This stub shaft carries the free end of a tilting saw motor in a ball bearing. From the inner face of the 20 mm plate that holds it, which has a 45 mm bore and six M10 threads on an 80 mm circle, the bearing's inner ring lies 30 to 47 mm outboard and has a 35 mm bore; a 42 mm washer with an M8 screw closes its outer end. The shaft must go in from the inner side, where the motor leaves 55 mm, and carries about 1 kN radially through 90° of slow tilt in a wet machine; 60 are needed a year.

Spigot, shoulder and journal must run true to each other, so I turn them from one C45 bar and zinc-plate the part.

It goes in from inside, so the largest diameter is there: a flange 102 mm across and 10 mm thick, with six 11 mm holes. With M10 heads on it, 20 of the 55 mm is used. The whole shaft is 56.8 mm long, though, so it can't pass the motor: it must go in before the motor is mounted, and comes out only with the motor off. The spigot is 0.04 mm under 45 and runs through the plate to the bearing, 30 mm from the flange's face. It is chamfered to 43 mm at that end and forms the shoulder for the inner ring.

The journal is 35 mm in diameter and ends 0.2 mm short of the ring's outer side. The washer therefore clamps the ring and not the shaft's end. An M8 thread in the end takes its screw. One kilonewton at the ring's middle, 8.5 mm from the shoulder, bends a 35 mm shaft by only 2 MPa, so the bearing sets the diameter and strength doesn't.

The model, in FreeCAD:

```python
"""Trunnion, drawn where it sits in the saw's head, whose middle is x = 0: its axis runs along x at y = 2050, z = 990. The plate's inner face is x = -140, and outboard is -x."""

import math
import FreeCAD as App
import Part
from FreeCAD import Vector

RIGHT = Vector(1, 0, 0)
LEFT = Vector(-1, 0, 0)
PITCH = {3: 0.5, 4: 0.7, 5: 0.8, 6: 1, 8: 1.25, 10: 1.5, 12: 1.75, 16: 2, 20: 2.5}
CLEARANCE = {3: 3.4, 4: 4.5, 5: 5.5, 6: 6.6, 8: 9, 10: 11, 12: 13.5, 16: 17.5, 20: 22}
PLAY = 0.04  # off a pilot or pin
FORK_HALF = 187
A_AXIS = (2050, 990)
EAR_X = (140, 160)
EAR_PILOT = 45
JOURNAL_D = 35
BEARING_W = 17


def ring(diameter, angles):
    return [(diameter / 2 * math.cos(math.radians(a)), diameter / 2 * math.sin(math.radians(a))) for a in angles]


def spin(*profile):
    """Revolves (diameter, x) corners about the tilt axis."""
    corners = [Vector(x, A_AXIS[0] + d / 2, A_AXIS[1]) for d, x in profile]
    section = Part.Face(Part.makePolygon(corners + corners[:1]))
    return section.revolve(Vector(0, *A_AXIS), RIGHT, 360)


def holes(d, span, way, points):
    """Round holes over a span of depths below each point, where way points up."""
    return [Part.makeCylinder(d / 2, span[1] - span[0], p - way * span[0], way * -1) for p in points]


def cleared(d, grip, way, points):
    return holes(CLEARANCE[d], (0, grip), way, points)


def tapped(d, length, grip, way, points):
    """Tapped blind, with the drill run on past the thread."""
    end = length + 1.5 * PITCH[d]
    thread = holes(d, (grip, end), way, points)
    drill = holes(round(d - PITCH[d], 1), (end, end + 2 * PITCH[d]), way, points)
    return thread + drill


def on_tilt_axis(x, d, angles):
    return [Vector(x, A_AXIS[0] + y, A_AXIS[1] + z) for y, z in ring(d, angles)]


TRUNNION_SCREWS = cleared(10, 10, RIGHT, on_tilt_axis(10 - EAR_X[0], 80, range(0, 360, 60)))
TRUNNION_END_SCREW = tapped(8, 16, 4.2, LEFT, [Vector(-FORK_HALF - 4, *A_AXIS)])

face, shoulder, end = -EAR_X[0], BEARING_W - FORK_HALF, 0.2 - FORK_HALF
part = spin((0, face + 10), (100, face + 10), (102, face + 9), (102, face), (EAR_PILOT - PLAY, face), (EAR_PILOT - PLAY, shoulder + 1), (43, shoulder), (JOURNAL_D, shoulder),
            (JOURNAL_D, end + 1), (JOURNAL_D - 2, end), (0, end))
for hole in TRUNNION_SCREWS + TRUNNION_END_SCREW:
    part = part.cut(hole)

result = part
Part.show(result)
```
